Please design the turning part of a sample stopcock. It shuts the flow at one end of a quarter turn, opens it at the other, and holds any drip rate between. A fingertip should manage it with 8 N or less.

The PP body is given, measured from the crossing of its two axes, "ahead" being toward the finger. The flow bore is vertical, 2 mm. The barrel is 6.00 mm there, ±0.04, and grows 0.02 per mm ahead; that seat runs from 2.8 behind to 1.8 ahead. Further ahead it is 6.19 to 6.31. The tail, from 4.3 to 6.5 behind, is 5.51 to 5.47, and there the barrel ends. A stop collar, 9.2 across, fills the lower half from 6.5 to 8.5 ahead.

The next stopcock stands 29.5 mm to the side. The plug must not fall out under vacuum or handling. Methanol, acetonitrile and hexane pass through. 6,000 a year.

HDPE slides well on a PP barrel and stands the solvents. The plug is injection moulded along its own axis, so no parting line crosses the seal.

Only a band 3.6 mm wide round the 2 mm cross hole is tight, by 0.09 mm. Ahead of it and behind it the plug has a nominal 0.10 mm of play, which keeps the torque down. A film of silicone oil helps while the fit is new. I estimate 75 N mm; at 18.1 mm along the lever that is 4.1 N, still to be tested. That is for the nominal fit. Barrel and plug are each moulded to ±0.04, so the tightest pair is 0.17 mm tight; in proportion it takes about 142 N mm. A 13 mm lever, pushed at 11.6 mm, would need 12 N for that and miss the 8 N; at 19.5 mm long the lever needs 7.8 N, by the same estimate. That counts the band alone, but the same 0.08 mm of scatter also comes off the play. With only 0.05 mm of play the plug would rub by 0.03 mm on both sides of the band; of the 0.10 mm the tightest pair keeps 0.02 mm. The band stands 0.02 mm proud of the part ahead, and HDPE shrinks enough to free it from the mould.

A bead stands 0.225 mm proud on the thinner tail. It passes the seat without touching and snaps out behind the barrel with 0.2 mm of end play. A quarter-circle lug runs in the collar's open half and stops after 90 degrees.

The lever reaches 19.5 mm from the axis, and 5 mm stay free to the next stopcock's hub. Cores of 3.2 mm from both ends leave thin walls and a 3.6 mm web round the cross hole.

CAD program (CadQuery, mm):

```python
"""Stopcock plug. Drawn shut: the lever and the cross hole lie along x."""

import math

import cadquery as cq

EDGE = 0.5
WAY_D = 2
BARREL_L = 13
BARREL_R = 1
PLUG_D, PLUG_TAPER = 6, 0.02
BAND_W, PLUG_TIGHT = 3.6, 0.09  # the plug goes in with a film of silicone oil; it seals and stays set on a band round its cross hole
PLUG_PLAY, TAIL_STEP = 0.1, 0.4  # it is free on both sides of the band, even in the tightest pair, and its bead passes there without touching
HEAD_STEP = 0.14  # the barrel is this much wider ahead of its seat
LUG_D = 9.2
LUG_H = 2
BEAD_H, BEAD_L, BEAD_PLAY = 0.225, 2, 0.2  # snaps out behind the barrel
PLUG_CORE_D, PLUG_CORE_MOUTH, PLUG_WEB = 3.2, 3.4, 3.6
HUB_D, HUB_T = 10, 3
LEVER_L, LEVER_ROOT, LEVER_TIP, LEVER_R = 19.5, 6, 3, 1.4  # long enough to turn the tightest pair with 8 N
HUB_Y = BARREL_L / 2 + LUG_H


def revolved(outline):
    """A round feature about y, from an outline of (diameter, distance toward the lever) points."""
    points = [(0, outline[0][1]), *[(d / 2, y) for d, y in outline], (0, outline[-1][1])]
    return (
        cq.Workplane("XY")
        .polyline([(r, -y) for r, y in points])
        .close()
        .revolve(360, (0, 0, 0), (0, 1, 0))
    )


def cone(y, more=0):
    """An outline point of the cone that barrel and plug share, y toward the lever from its middle."""
    return PLUG_D + PLUG_TAPER * y + more, y


BAND_END, TAIL_Y = -BAND_W / 2 - EDGE, -BARREL_L / 2 - BEAD_PLAY
HUB_CORE = [(PLUG_CORE_D, PLUG_WEB / 2), (PLUG_CORE_MOUTH, HUB_Y + HUB_T)]
TAIL_CORE = [(PLUG_CORE_D, -PLUG_WEB / 2), (PLUG_CORE_MOUTH, TAIL_Y - BEAD_L)]

neck, tail = cone(TAIL_Y, -TAIL_STEP - PLUG_PLAY)

hub = cq.Workplane("XZ", origin=(0, -HUB_Y, 0)).circle(HUB_D / 2).extrude(HUB_T)
lever = (
    cq.Workplane("XZ", origin=(0, -HUB_Y, 0))
    .polyline([(0, -LEVER_ROOT / 2), (0, LEVER_ROOT / 2), (-LEVER_L, LEVER_TIP / 2), (-LEVER_L, -LEVER_TIP / 2)])
    .close()
    .extrude(HUB_T)
    .edges("|Y and <X")
    .fillet(LEVER_R)
    .union(hub)
    .faces("<Y")
    .edges()
    .fillet(BARREL_R)
)

# the lug runs between the collar's ends
lug_r = LUG_D / 2
lug = (
    cq.Workplane("XZ", origin=(0, -HUB_Y, 0))
    .lineTo(0, lug_r)
    .threePointArc((-lug_r * math.sqrt(0.5), lug_r * math.sqrt(0.5)), (-lug_r, 0))
    .close()
    .extrude(BEAD_PLAY - LUG_H)
)

body = revolved([cone(HUB_Y, HEAD_STEP - PLUG_PLAY), cone(-BAND_END, HEAD_STEP - PLUG_PLAY), cone(BAND_W / 2, PLUG_TIGHT),
                 cone(-BAND_W / 2, PLUG_TIGHT), cone(BAND_END, -TAIL_STEP - PLUG_PLAY), (neck, tail),
                 (neck + 2 * BEAD_H, tail - BEAD_H), (neck + 2 * BEAD_H, tail - EDGE), (neck - EDGE, tail - BEAD_L)])
way = cq.Workplane("YZ").circle(WAY_D / 2).extrude(PLUG_D, both=True)

result = (
    lever.union(lug)
    .union(body)
    .cut(revolved(HUB_CORE))
    .cut(revolved(TAIL_CORE))
    .cut(way)
)
```
